The yoke sits on the end of a gripper's pull rod and shares its force between two pairs of links, one for each jaw. Datum: the rod's shoulder, z forward, x across. The rod is 8 mm thick and ends in an M6 × 0.75 stud 8 mm long. The link pins are 4.96 mm across, at x ±5 and z 17, square to x and z. Each pair of links lies above and below the yoke with 8.3 mm between them, as they also straddle 8 mm jaws. The rod moves 11.3 mm. Up to z 8.3 the yoke can enter a 14 mm bore; beyond that it runs between two ears 24 mm apart. Load: 1.5 kN pull in gripping, 2.5 kN in towing. It works in salt water and sand. 1,200 a year.

With 2.5 kN on two small pins in salt water, I choose 316 stainless. The part is turned first, then two flats are milled to leave a tongue, and the pin holes are reamed.

The shank is 10 mm across up to z 11, so it enters the 14 mm bore freely. It then widens to 20 mm, which leaves 2 mm to each ear. The tongue is 8 mm thick, so each link has 0.15 mm of play beside it and lies parallel to the jaws.

The pin holes are 5 mm. Each bears 1.25 kN along the rod on 5 × 8 mm, or 31 MPa. The links pull forward, and there 3 mm of metal stands ahead of the holes; 5 mm is left between them. The thread for the rod is 9.2 mm deep, and its drill point stops more than 2 mm short of the pin holes. A 2.5 mm chamfer takes off the front corners.

The part in build123d (millimetres):

```python
"""Yoke. Here z = 0 lies 8 mm ahead of the rod's shoulder, so add 8 to get the brief's z."""

from math import radians, sin, tan
from build123d import *

COARSE = {2: 0.4, 2.5: 0.45, 3: 0.5, 4: 0.7, 5: 0.8, 6: 1}


def hole(at, along, d, depth, **more):
    """A drilled hole; more: tap, tap_depth, pitch, countersink, ream."""
    return {"at": list(Vector(at)), "along": list(Vector(along).normalized()), "d": d, "depth": depth, **more}


def tapped(at, along, m, tap_depth, depth, pitch=None):
    return hole(at, along, round(m - (pitch or COARSE[m]), 1), depth, tap=m, tap_depth=tap_depth, pitch=pitch or COARSE[m])


ROD_PITCH = 0.75
JAW_T = 8
YOKE_BACK = -8
YOKE_PIN = (5, 9)
YOKE_TONGUE = 3
YOKE_OUT = [(10, YOKE_BACK, 0.5), (10, YOKE_TONGUE), (20, 5.5), (20, 14.5, 2.5)]
YOKE_TAP = tapped((0, 0, YOKE_BACK), (0, 0, 1), 6, 9.2, 10.5, ROD_PITCH)
YOKE_HOLES = [hole((s * YOKE_PIN[0], JAW_T / 2, YOKE_PIN[1]), (0, -1, 0), 4.8, JAW_T + 3, ream=5) for s in (1, -1)]
UP = (Align.CENTER, Align.CENTER, Align.MIN)
CUT = Mode.SUBTRACT


def outline(points, plane=Plane.XY):
    """A face through corners (u, v), rounded corners (u, v, radius) and arcs (u, v, "via")."""
    spots, stops = [Vector(p[0], p[1]) for p in points], []
    for k, p in enumerate(points):
        before, here, after = spots[k - 1], spots[k], spots[(k + 1) % len(points)]
        if len(p) == 2:
            stops.append([here])
        elif p[2] == "via":
            stops.append([before, here, after])
        else:
            a, b = (before - here).normalized(), (after - here).normalized()
            half = radians(a.get_angle(b)) / 2
            stops.append([here + a * (p[2] / tan(half)), here + (a + b).normalized() * (p[2] / sin(half) - p[2]), here + b * (p[2] / tan(half))])
    edges = []
    for stop, following in zip(stops, stops[1:] + stops[:1]):
        if len(stop) == 3:
            edges.append(Edge.make_three_point_arc(*stop))
        if (following[0] - stop[-1]).length > 1e-6:
            edges.append(Edge.make_line(stop[-1], following[0]))
    face = Face(Wire(edges))
    return plane * (face if face.normal_at().Z > 0 else -face)


def section(points):
    """Half a section about the z axis, from (radius, z)."""
    return outline(points, Plane.XZ)


def chamfered(row, end_r):
    """(radius, z) along a turned outline, with its chamfers; the end faces run toward end_r."""
    spots = [Vector(end_r, row[0][1]), *(Vector(p[0] / 2, p[1]) for p in row), Vector(end_r, row[-1][1])]
    out = []
    for k, p in enumerate(row, 1):
        out += [spots[k] + (spots[k + way] - spots[k]).normalized() * p[2] for way in (-1, 1)] if len(p) == 3 else [spots[k]]
    return [(v.X, v.Y) for v in out]


def turned(outside, bore=None):
    """The half section of a turned piece; a bore that begins above the lower end is blind."""
    low, high = outside[0][1], outside[-1][1]
    inside = chamfered(bore, 99)[::-1] if bore else [(0, high), (0, low)]
    floor = [(0, bore[0][1]), (0, low)] if bore and bore[0][1] > low else []
    return section(chamfered(outside, 0) + inside + floor)


def bores(holes):
    """What drill, reamer, tap and countersink take away."""
    tools = []
    for h in holes:
        r, wide = h["d"] / 2, h.get("ream", h["d"]) / 2
        mouth = [(wide, -0.5)]
        if "tap" in h:
            mouth = [(h["tap"] / 2, -0.5), (h["tap"] / 2, h["tap_depth"]), (r, h["tap_depth"])]
        if "countersink" in h:
            mouth = [(h["countersink"] / 2, -0.5), (h["countersink"] / 2, 0), (wide, h["countersink"] / 2 - wide)]
        tools.append(Plane(h["at"], z_dir=h["along"]) * Solid.revolve(section([(0, -0.5), *mouth, (wide, h["depth"]), (0, h["depth"] + 0.6 * r)]), 360, Axis.Z))
    return tools


with BuildPart() as yoke:
    revolve(turned(YOKE_OUT), Axis.Z)
    with Locations([(0, s * (JAW_T / 2 + 5), YOKE_TONGUE) for s in (1, -1)]):
        Box(30, 10, 20, align=UP, mode=CUT)
    add(bores([*YOKE_HOLES, YOKE_TAP]), mode=CUT)

result = yoke.part
```
